Please design the lower bar of a cable clamp under a bench-top machine. It presses six cables, each 4 mm thick, upward against the flat back of another bar, so that a tug on the loom stops here. Count on 25 N for these six together.

Datum is that flat back, 20 mm along the cables and 56 mm across them. The bench is 8 mm below it, and nothing may touch the bench. Two M5 × 12 socket screws, 42 mm apart across the cables, come up from below. They pass through the upper bar, which is 4 mm thick, into threads that start 0.3 mm above it and need at least 5 mm of engagement. Their heads are 8.5 mm across and 5 high.

The cables must not be crushed, however hard the fitter tightens. Dry laboratory, 40 a year.

To protect the cables from a strong hand, the two bars must meet metal to metal. Each cable gets its own groove, 4 mm wide and 3.5 deep. It stands 0.5 mm proud and is squeezed by just that much when the bars close.

Six grooves at 5 mm pitch take 29 mm, which fits between the screws. The bar is 7 mm thick, so it clears the bench by 1 mm and keeps 3.5 mm under the grooves. The screw heads sit in counterbores 5.4 mm deep, 0.4 below the surface. That leaves 1.6 mm under each head, and the 12 mm screw reaches 6.1 mm into its thread.

It is milled from 6061, since 40 pieces don't pay for a mould. The grooves run straight through, so a cutter passes from end to end. Tumbling rounds their edges, which would otherwise bite into the cable sheaths, and the bar is then anodised black.

The part in FreeCAD (millimetres):

```python
"""Cable clamp. Presses the six cables against the upper bar's flat back."""

import FreeCAD as App
import Part
from FreeCAD import Vector

CLEAR = {2: 2.2, 3: 3.4, 5: 5.5, 8: 9}
CBORE = {2: (4, 2.2), 5: (9.5, 5.4)}
READER_CABLE = 4
CLAMP_L = 56
CLAMP_W = 20
CLAMP_CORNER = 3
CLAMP_SCREW_Y = 21
CLAMP_H = 7
GROOVES = 6
GROOVE_PITCH = 5
CLAMP_SQUEEZE = 0.5
SIDES = (-1, 1)


def clamp_bar(height, cable):
    """Origin on the grooved face, which looks up."""
    bar = Part.makeBox(CLAMP_W, CLAMP_L, height, Vector(-CLAMP_W / 2, -CLAMP_L / 2, -height))
    corners = [e for e in bar.Edges if e.BoundBox.ZLength > height / 2]
    bar = bar.makeFillet(CLAMP_CORNER, corners)
    cuts = []
    depth = cable - CLAMP_SQUEEZE
    for i in range(GROOVES):
        y = (i - (GROOVES - 1) / 2) * GROOVE_PITCH
        cuts.append(Part.makeBox(CLAMP_W, cable, depth, Vector(-CLAMP_W / 2, y - cable / 2, -depth)))
    for s in SIDES:
        cuts.append(Part.makeCylinder(CLEAR[5] / 2, height + 2, Vector(0, s * CLAMP_SCREW_Y, -height - 1)))
    return bar.cut(cuts)


clamp = clamp_bar(CLAMP_H, READER_CABLE)
for s in SIDES:
    clamp = clamp.cut(Part.makeCylinder(CBORE[5][0] / 2, CBORE[5][1], Vector(0, s * CLAMP_SCREW_Y, -CLAMP_H)))

result = clamp.removeSplitter()
Part.show(result)
```
